- Carries one corner of an overhead welding gantry, from the floor to a runway.
- Heights are from the slab, on the column's axis. Below is a 500 mm square foot plate with its top at 25.4 mm. One upright rib, 200 mm high, meets the middle of each face.
- Above is a head plate of 390 × 260 mm with its underside at 2,490.6 mm.
- Bars 190 mm long, which carry switch boxes, are welded across some faces and need a flat seat.
- Load: 12 kN down. At the head, 2.3 kN sideways in normal driving and about 4 kN when the bridge runs into its buffers.
- The head may move 1.5 mm at most in normal driving.
- Indoors, with welding spatter. 120 a year.

Sway decides this part, not strength. I treat the column as fixed at the foot and free at the head. Square hollow section in S235, 228.6 mm with a 7.94 mm wall, has I = 55 × 10⁶ mm⁴. It moves 2,300 × 2,465³ / (3 × 210,000 × 55 × 10⁶) = 0.99 mm. A 150 mm tube of the same wall would move about 3.8 mm.

Stress is low: 4 kN × 2,465 mm / 480,000 mm³ = 21 MPa in a buffer crash, plus 2 MPa from the weight.

The corners have a 15.9 mm radius, which leaves 197 mm of flat face for the 190 mm bars. The tube is sawn square to 2,465.2 mm, which fills the space between the two plates. It has no holes, since everything is welded to its outside, and it is painted with the finished weldment.

CAD program (build123d, mm):

```python
"""Column. Drawn lying along x, with its middle at the origin; in place it stands upright, either end up, with its middle 1,258 mm above the slab."""

import math
from collections import namedtuple
from build123d import *

Tube = namedtuple("Tube", "w h wall")
PLATE_13 = 12.7
PLATE_25 = 25.4
PITCH = {3: 0.5, 4: 0.7, 5: 0.8, 6: 1, 8: 1.25, 10: 1.5, 12: 1.75, 16: 2, 20: 2.5}
TAP_DRILL = {3: 2.5, 4: 3.3, 5: 4.2, 6: 5, 8: 6.8, 10: 8.5, 12: 10.2, 16: 14}
LEAD_IN = 0.5
COLUMN = Tube(228.6, 228.6, 7.94)
RUNWAY_Z = 2516
COLUMN_L = RUNWAY_Z - 2 * PLATE_13 - PLATE_25
SIDES = {sign + axis: Vector(*(float(sign + "1") * (a == axis) for a in "XYZ")) for sign in "+-" for axis in "XYZ"}


def plane(side, level=0, point=(0, 0)):
    """The plane that looks toward side at level; point gives the other two coordinates in the order x, y, z."""
    origin = list(point)
    origin.insert("XYZ".index(side[1]), level)
    return Plane(tuple(origin), x_dir=(0, 1, 0) if side[1] == "X" else (1, 0, 0), z_dir=SIDES[side])


def outline(points, d):
    """The taut outline round circles of diameter d at points."""
    middle = [sum(c) / len(points) for c in zip(*points)]
    with BuildSketch() as sketch:
        if len(points) == 1:
            with Locations(*points):
                Circle(d / 2)
        elif len(points) == 2:
            SlotCenterPoint(tuple(middle), points[0], d)
        else:
            Polygon(*sorted(points, key=lambda p: math.atan2(p[1] - middle[1], p[0] - middle[0])), align=None)
            offset(amount=d / 2)
    return sketch.sketch


def machine(cuts):
    """Takes machined features from the part being built. A face or pocket is the outline round its points; a bore, seat (a fitting
    bore with a lead-in), hole, sink (counterbore), ream or tap, the last two also blind, stands at each point. Each but a seat clears `above` over its level too."""
    for cut in cuts:
        on = plane(cut.side, cut.level)
        points = [tuple(on.to_local_coords(plane(cut.side, cut.level, p).origin))[:2] for p in cut.points]
        if cut.kind in ("face", "pocket"):
            extrude(on.offset(-cut.depth) * outline(points, cut.d), cut.depth + cut.above, dir=on.z_dir, mode=Mode.SUBTRACT)
            continue
        r = cut.d / 2
        profile = [(r, cut.above), (r, -cut.depth)]
        if cut.kind == "seat":
            profile = [(r + LEAD_IN, 0), (r, -LEAD_IN), (r, -cut.depth)]
        elif cut.kind == "blind tap":
            profile += [(TAP_DRILL[cut.d] / 2, -cut.depth), (TAP_DRILL[cut.d] / 2, -cut.depth - 2 * PITCH[cut.d])]
        drill_point = 0.3 * cut.d if cut.kind == "blind ream" else 0
        tool = turned([(0, profile[0][1]), *profile, (0, profile[-1][1] - drill_point)])
        add([on * Pos(*p) * tool for p in points], mode=Mode.SUBTRACT)


def turned(profile, cuts=()):
    """A profile (r, z) revolved about z."""
    with BuildPart() as part:
        with BuildSketch(Plane.XZ):
            Polygon(*profile, align=None)
        revolve(axis=Axis.Z)
        machine(cuts)
    return part.part


tube = COLUMN
length = COLUMN_L
cuts = ()

with BuildPart() as part:
    with BuildSketch(Plane.YZ):
        RectangleRounded(tube.w, tube.h, 2 * tube.wall)
        RectangleRounded(tube.w - 2 * tube.wall, tube.h - 2 * tube.wall, tube.wall, mode=Mode.SUBTRACT)
    extrude(amount=length / 2, both=True)
    machine(cuts)

result = part.part
```
